Inside an electric cylinder this part ties a ball nut to a hollow rod and to the guide carrier, carrying 280 N either way and 0.25 N m, in dry indoor use, 3,000 a year. From its front face, the rod enters with a 24.8 mm pilot and an M22 x 1 thread and presses at 14.5 mm on the nut's collar, 20.5 x 4 mm, behind which the nut is 18 mm across, 28 mm long overall, with a flat 8.3 mm from the axis. The carrier's halves close round it over the first 42 mm in a 27.5 mm bore with a 29 x 2 mm front recess, narrowing to 23 mm at 25.3 mm, their M2.5 screws crossing 14 mm either side of the axis at 29 and 38 mm; an 8 mm screw runs through, and a 4 mm rubber buffer with a 16 mm bore must meet a stop at 64.5 mm.

Every main surface is round and on one axis, so the part is turned from 6061 bar. The rod's pilot, its thread and the nut seat are bored concentric.

The nut's collar is trapped between the rod and a seat at 18.5 mm. An M4 set screw on the flat stops the nut turning. Two blind holes, 3 mm across, let a hook spanner hold the part while the rod is tightened.

The 27.5 mm body would foul the carrier's screws, so it is necked to 23 mm from 25 to 42.3 mm. That leaves a 2.5 mm wall round the nut. The neck carries the load when the axis runs onto its rear stop: 280 N on 160 mm² is under 2 MPa.

A 29 mm rim and the neck locate the carrier lengthwise but leave it free to be clamped at any angle. The body ends at 60.5 mm, with a 2 mm spigot that centres the buffer.

The part in FreeCAD (millimetres):

```python
"""Nut holder. Takes the ball nut and the root of the rod; the two halves of the carrier clamp it at any angle."""

from math import radians, tan
import FreeCAD as App
import Part
from FreeCAD import Vector

EDGE = 0.4  # lead-in of bores and ends
FINE = 1
NUT_D = 18
NUT_L = 28
NUT_FLANGE_L = 4
BUFFER_BORE = 16
HOLDER_D, HOLDER_L, HOLDER_RIM_D, HOLDER_RIM_L = 27.5, 60.5, 29, 2
HOLDER_PILOT_L, HOLDER_THREAD_L, HOLDER_SPIGOT_L, HOLDER_BORE = 3, 12.5, 2, 10
NUT_Z = 14.5
KEY_SCREW_Z = 22
HOOK_HOLE_D, HOOK_HOLE_L = 3, 2.5  # a hook spanner (DIN 1810 B) holds the nut holder while the rod is tightened
WAIST_D, WAIST_Z, WAIST_PLAY = 23, 25, 0.3  # where the screws of the carrier pass
ROD_THREAD = 22
ROD_PILOT_D = 24.8  # turned with the thread, since the tube is left as drawn
CARRIER_L = 42


def lean(length, angle):
    return length * tan(radians(angle))


def turned(*points):
    """A round piece about the z axis from its (radius, z) outline."""
    outline = [Vector(x, 0, z) for x, z in points]
    face = Part.Face(Part.makePolygon(outline + outline[:1]))
    return face.revolve(Vector(0, 0, 0), Vector(0, 0, 1), 360)


def drilling(d, depth):
    """A drilled blind hole with its 118 degree point, from z = 0 along +z."""
    return turned((0, 0), (d / 2, 0), (d / 2, depth), (0, depth + lean(d / 2, 31)))


r, rim, s, b = HOLDER_D / 2 - 0.01, HOLDER_RIM_D / 2 - 0.05, BUFFER_BORE / 2 - 0.05, HOLDER_BORE / 2
p, t, core, n = ROD_PILOT_D / 2 + 0.02, ROD_THREAD / 2, (ROD_THREAD - FINE) / 2, NUT_D / 2 + 0.01
seat, floor, end = NUT_Z + NUT_FLANGE_L, NUT_Z + NUT_L + 0.5, HOLDER_L + HOLDER_SPIGOT_L
holder = turned((p + EDGE, 0), (rim, 0), (rim, HOLDER_RIM_L), (r, HOLDER_RIM_L), (r, HOLDER_L - EDGE), (r - EDGE, HOLDER_L), (s, HOLDER_L),
                (s, end - EDGE), (s - EDGE, end), (b, end), (b, floor), (n, floor), (n, seat + EDGE), (n + EDGE, seat), (core, seat),
                (core, HOLDER_THREAD_L), (t, HOLDER_THREAD_L), (t, HOLDER_PILOT_L), (p, HOLDER_PILOT_L), (p, EDGE))
holder = holder.cut(Part.makeCylinder(2, HOLDER_D, Vector(0, 0, KEY_SCREW_Z), Vector(0, -1, 0)))
w, waist_end = WAIST_D / 2, CARRIER_L + WAIST_PLAY
holder = holder.cut(turned((w, WAIST_Z), (rim, WAIST_Z), (rim, waist_end), (w, waist_end)))
for side in (-1, 1):
    hole = drilling(HOOK_HOLE_D, HOOK_HOLE_L)
    hole.Placement = App.Placement(Vector(side * r, 0, KEY_SCREW_Z), App.Rotation(Vector(0, 1, 0), -side * 90))
    holder = holder.cut(hole)

result = holder
Part.show(result)
```
